Nine insulated 10 kV cables rise to a terminal board in a transformer that is hauled over rough ground. This part holds them below their lugs, so that their weight doesn't hang there.

Datum: the middle of the floor of a level groove, 21 high, 3 deep and 105 long, in the face of an upright insulating support.

- The part stands in the groove, held by two M8 bolts from behind, 50 apart.
- Cables are 16 across and pass upright, in three rows 118, 158 and 198 out from the groove. In each row they stand 160.5, 220.5 and 280.5 to one side. Tape fixes them.
- Weight carried: about 2 kg, plus jolts.
- A bare 10 kV stud ends 286 out and 292 to the same side, level with the part. Keep 50 from it.
- Hot air, class H.
- 200 a year.

The cables stand well to one side of the only support, so the part is a cranked shelf. It is milled in one piece from 20 mm class H glass-epoxy laminate, which brings no metal near the bare stud.

Its root is 90 wide and fits the groove with 1 mm of play. The load hangs off to the side and tries to twist the shelf. The groove's edges resist that. The two bolts pull it home and keep it from tipping down: the cables' 20 N at 158 out and the shelf's own 12 N at 123, over the 10 from the bolts to the lower edge, pull the pair with about 460 N. That is light even for M8 bolts of glass-epoxy, which these are: if jolts treble it, each bears 19 MPa. Their threads are tapped 26 deep into the end of the laminate, and M8x40 bolts through the 17 of support behind the groove fill 23 of that.

After 40 mm the outline slants across to a field of nine holes. At 18 they leave 1 mm round each cable for the tape. At least 11 mm of laminate stays round the outer holes. The field ends 218 out, 68 from the stud.

The slanting neck is narrowest at 62. Two kilograms about 210 beyond it are 4 N m, and the shelf's own weight adds 1.6, which together bend 62 x 20 at 1.4 MPa. Free corners are rounded by 10 to spare the cables.

CAD program (build123d, mm):

```python
"""Tap cleat."""

from build123d import *

AXIS_Z = 720  # middle of the shell above the ground
PILOT_D = 36
GLAND_D = 25
PHASES = 3
CORE_X = -70
BOARD_CORNER = 10
TAPS = 3
BARRIER_REAR = 345
LEAD_HOLE = 18
SUPPORT_X = 710
SUPPORT_T = 20
SUPPORT_Y = 240
TAP_X, TAP_Y = 820, -12  # the middle stud of the terminal board
TAP_PITCH, PHASE_PITCH = 40, 60  # between the terminal board's studs, outward and sideways
HV_LUG_L = 24
LEAD_CLEAT_EDGE = 20
TAP_CLEAT_Z, TAP_CLEAT_SHIFT = 840, (-15, 60)  # its holes lie so far from under the cables' lugs, away from the bare 10 kV stud
TAP_CLEAT_ROOT = 90
TAP_CLEAT_NECK = 40
TAP_CLEAT_SUNK = 3
TAP_CLEAT_BOLT_PITCH = 50
TAP_CLEAT_THREAD = 26
PITCH = {4: 0.7, 6: 1, 8: 1.25, 10: 1.5, 12: 1.75, 16: 2, 20: 2.5, GLAND_D: 1.5, PILOT_D: 1.5}
TAP_DRILL = {4: 3.3, 6: 5, 8: 6.8, 10: 8.5, 12: 10.2, 16: 14, GLAND_D: 23.5, PILOT_D: 34.5}
BLIND = {4: 9, 6: 14, 8: 16, 10: 20, 12: 20}  # depth of blind threads in steel


def row(count, pitch):
    return [(k - (count - 1) / 2) * pitch for k in range(count)]


def drill(plane, spots, d, depth=None):
    """Holes in the piece being built, through or to a depth under the plane."""
    with Locations(*[plane.location * Pos(u, v) for u, v in spots]):
        if depth:
            Cylinder(d / 2, depth, align=(Align.CENTER, Align.CENTER, Align.MAX), mode=Mode.SUBTRACT)
        else:
            Hole(d / 2)


def core_depth(d, depth=None):
    return (depth or BLIND[d]) + 3 * PITCH[d]


def tap_blind(plane, spots, d, depth=None):
    drill(plane, spots, d, depth or BLIND[d])
    drill(plane, spots, TAP_DRILL[d], core_depth(d, depth))


SUPPORT_SEAT = (SUPPORT_T / 2 - TAP_CLEAT_SUNK, (SUPPORT_Y + BARRIER_REAR) / 2, TAP_CLEAT_Z - AXIS_Z)  # middle of the groove's floor
TAP_ROWS = [TAP_Y + y for y in row(PHASES, PHASE_PITCH)]
TAP_SPOTS = [(x, y) for y in TAP_ROWS for x in row(TAPS, TAP_PITCH)]  # X1 to X3, Y1 to Y3, Z1 to Z3
TAP_LEAD_HOLES = [(TAP_X + x + TAP_CLEAT_SHIFT[0] - CORE_X - SUPPORT_X - SUPPORT_SEAT[0], y + HV_LUG_L + TAP_CLEAT_SHIFT[1] - SUPPORT_SEAT[1]) for x, y in TAP_SPOTS]
TAP_CLEAT_SOLE, TAP_CLEAT_SCREWS = Plane((0, 0, 0), (0, 1, 0), (-1, 0, 0)), [(y, 0) for y in row(2, TAP_CLEAT_BOLT_PITCH)]

# A shelf on the lead support. The nine tap leads are taped fast in its holes, so that their weight doesn't hang on the lugs
(near, front), *_, (far, rear) = TAP_LEAD_HOLES
edge, half = LEAD_CLEAT_EDGE, TAP_CLEAT_ROOT / 2
with BuildPart() as part:
    with BuildSketch() as outline:
        Polygon((0, half), (0, -half), (TAP_CLEAT_NECK, -half), (near - edge, rear + edge), (near - edge, front - edge), (far + edge, front - edge),
                (far + edge, rear + edge), (TAP_CLEAT_NECK, half), align=None)
        fillet(outline.vertices().sort_by(Axis.X)[2:], BOARD_CORNER)
    extrude(amount=SUPPORT_T / 2, both=True)
    drill(Plane.XY, TAP_LEAD_HOLES, LEAD_HOLE)
    tap_blind(TAP_CLEAT_SOLE, TAP_CLEAT_SCREWS, 8, TAP_CLEAT_THREAD)

result = part.part
```
